- Ties together the four uprights of a garden table at one height. Each table has two such ties: 100,000 ties a year.
- Measured from the table's axis: the uprights stand 90 degrees apart. At each, a plastic pad bears on the tie at radius 217 mm, and a radial M6 bolt passes through, with washer and nut on the inside.
- Each pad has a 9.9 mm spigot that plugs into the tie from outside and holds the pad during assembly.
- In the lower tie, 5 mm steel wires are welded on to steer a parasol pole. They need straight faces to end on, and the middle must stay open for them.
- Loads are small: about 44 N radially at each upright with the table top fully laden, but each bolt clamps with about 1.7 kN.
- Stands in rain for years; water must not collect inside.

A closed loop can hold all four uprights and leave the middle open. I make it a rounded square with its corners at the bolts, which leaves four straight sides, each 180 mm long, for the wires.

The loop is two identical U bends, butt welded in the middle of two sides, away from the bolt holes. One bending set-up and one jig then serve all the Us.

The tube is S235, 20 x 1.2 mm, bent at 80 mm radius, four diameters. Its centre line passes each bolt at radius 207, so its outer face meets the pad at 217.

A 6.5 mm hole runs through each corner. The outer wall alone is opened to 10 mm for the spigot, which can then reach in and prop the far wall against the bolt's pull. A 4 mm hole underneath each U lets water out. Coating follows welding, so the seams are covered too.

The model, in CadQuery:

```python
"""Brace."""

from math import sqrt
import cadquery as cq

LEG_D = 24
UPRIGHT_R = 232
BRACE_D = 20
BRACE_WALL = 1.2
BRACE_BEND_R = 80
BRACE_DRAIN = 4  # underneath
WEB = 3  # of the plastic pad, between upright and tie
CORNER_R = UPRIGHT_R - LEG_D / 2 - WEB - BRACE_D / 2
BRACE_STRAIGHT = (CORNER_R - BRACE_BEND_R) * sqrt(2)
BRACE_HALF = BRACE_STRAIGHT / 2 + BRACE_BEND_R
SPIGOT_HOLE = 10
BOLT_HOLE = 6.5

# Two of these U bends, butt welded and dressed, make a loop with its corners on the diagonals
path = (
    cq.Workplane("XY")
    .moveTo(0, -BRACE_HALF)
    .lineTo(BRACE_HALF - BRACE_BEND_R, -BRACE_HALF)
    .tangentArcPoint((BRACE_HALF, BRACE_BEND_R - BRACE_HALF), relative=False)
    .lineTo(BRACE_HALF, BRACE_HALF - BRACE_BEND_R)
    .tangentArcPoint((BRACE_HALF - BRACE_BEND_R, BRACE_HALF), relative=False)
    .lineTo(0, BRACE_HALF)
)
brace = (
    cq.Workplane("YZ", origin=(0, -BRACE_HALF, 0))
    .circle(BRACE_D / 2)
    .circle(BRACE_D / 2 - BRACE_WALL)
    .sweep(path)
)

corner = cq.Workplane("YZ", origin=(CORNER_R, 0, 0))
bolt = corner.circle(BOLT_HOLE / 2).extrude(BRACE_D, both=True)
spigot = corner.circle(SPIGOT_HOLE / 2).extrude(BRACE_D)
for angle in (-45, 45):
    brace = brace.cut(bolt.rotate((0, 0, 0), (0, 0, 1), angle))
    brace = brace.cut(spigot.rotate((0, 0, 0), (0, 0, 1), angle))

drain = cq.Workplane("XY").center(BRACE_HALF, 0).circle(BRACE_DRAIN / 2).extrude(-BRACE_D)
brace = brace.cut(drain)

result = brace
```
